- Catches the water and ethanol that condense from a vacuum pump's exhaust, at room pressure, and cools the vapour with room air only.
- Must hold 200 mL and show its level. Emptied without tools through a drain on the side away from the machine.
- Datum: the flat underside of the condenser's head, on the cup's vertical axis.
- Head: 84 mm square with 5 mm chamfers, and four 5.5 mm holes on a 67 mm square. An O-ring, 73 x 2 mm, lies in its face and needs a flat seat.
- Drain plug: M10 x 1, 14 mm long under its head, with a sealing washer 10 x 16 x 1.5 mm.
- Room: the bench is 128.5 mm below the datum. Toward the machine, nuts stand 43 mm from the axis.
- Handled daily in gloves, at 15 to 30 °C.
- Yearly number: 2,000.

PMP is clear and stands water and ethanol, so the user sees the level. At 2,000 a year, injection moulding pays for the tool and gives flange, cup and drain boss in one piece.

- The cup is 118 mm high, 10.5 mm clear of the bench. It holds about 415 mL to the brim. The 200 mL fill it to about half, and the bare wall above them goes on condensing.
- Walls are 2.5 mm with 1° of draft, thin enough to pass heat to the room.
- The flange is 5 mm thick and gives the O-ring a flat seat outside the 70 mm mouth. A 2 mm skirt round its edge stiffens it.
- The drain's washer needs a flat, which cuts 1.7 mm into the round wall, so a pad inside makes the wall 3.5 mm thick there. The flat ends 11 mm above the drain's axis. A pad that ended there too would leave only about 0.8 mm of wall along that edge, which can crack and leak. So the pad's top lies 2.5 mm higher, 13.5 mm above the axis; that leaves 2.6 mm.
- A 12 mm boss gives the thread its length. It is cored from below to avoid a thick lump, and tapped after moulding.
- The drain lies 12 mm above the base, so the last 5 mm or so of liquid needs a tilt.

The part in CadQuery (millimetres):

```python
"""Condenser cup. z = 0 is the flange's top."""

import cadquery as cq

side_draft = 0.6
trap_side = 84
trap_pitch = 67
trap_chamfer = 5
cup_r = 37.5
cup_h = 118
cup_wall = 2.5
cup_flange = 5
drain_z = 12
drain_flat = 34
drain_boss = 12
trap_bolts = [(x * trap_pitch / 2, y * trap_pitch / 2) for x in (-1, 1) for y in (-1, 1)]


def turned(shape):
    """A solid of revolution about z through the (radius, z) points."""
    points = [(0, shape[0][1]), *shape, (0, shape[-1][1])]
    return cq.Workplane("XZ").polyline(points).close().revolve(360, (0, 0, 0), (0, 1, 0))


def block(x0, x1, y0, y1, z0, z1):
    return cq.Workplane("XY", origin=(x0, y0, z0)).box(x1 - x0, y1 - y0, z1 - z0, centered=False)


def drain_rod(d, length):
    return cq.Workplane("YZ", origin=(-cup_r, 0, drain_z - cup_h)).circle(d / 2).extrude(length)


def at_drain(tool, draft):
    return tool.rotate((0, 0, 0), (0, 1, 0), -draft).translate((-drain_flat, 0, drain_z - cup_h))


def trap_square(z):
    a = trap_side / 2
    b = a - trap_chamfer
    points = [(a, -b), (a, b), (b, a), (-b, a), (-a, b), (-a, -b), (-b, -a), (b, -a)]
    return cq.Workplane("XY", origin=(0, 0, z)).polyline(points).close()


def cup_room(out=0):
    room = turned([(cup_r - cup_wall - 2 + out, cup_wall - cup_h - out), (cup_r - cup_wall + out, 0)])
    return room.edges("<Z").fillet(1.5 + out)


def drain_pad():
    """A thicker wall behind the plug's seat, and a boss for its thread."""
    skirt = (
        cq.Sketch()
        .trapezoid(15.5, 14, 89)
    )
    pad = (
        cq.Workplane("YZ")
        .circle(7.5)
        .extrude(drain_boss)
        .union(cq.Workplane("YZ", origin=(0, 0, -7)).placeSketch(skirt).extrude(drain_boss))
        .union(block(-6, 3.5, -20, 20, -20, 13.5))  # ends 2.5 above the seat, to keep the wall thick at the seat's top edge
    )
    return at_drain(pad, 1)


drain_d = 10

body = (
    trap_square(0)
    .extrude(-8, taper=1)
    .cut(trap_square(-8).offset2D(-2, "intersection").extrude(8 - cup_flange, taper=1))
    .union(cup_room(cup_wall))
    .cut(cup_room().cut(drain_pad()))
    .cut(at_drain(block(-5, 0, -20, 20, -20, 11), side_draft))  # seat for the plug's seal
)

# the boss is cored from below
core = (
    cq.Workplane("XY", origin=(drain_boss / 2 - drain_flat + 0.3, 0, -cup_h))
    .rect(drain_boss - 5, 10.5)
    .extrude(drain_z - 3, taper=1)
    .cut(drain_rod(14, 20))
)
bolts = cq.Workplane("XY").pushPoints(trap_bolts).circle(5.5 / 2).extrude(-cup_flange)

result = body.cut(core).cut(bolts).cut(drain_rod(drain_d, drain_boss + 5))
```
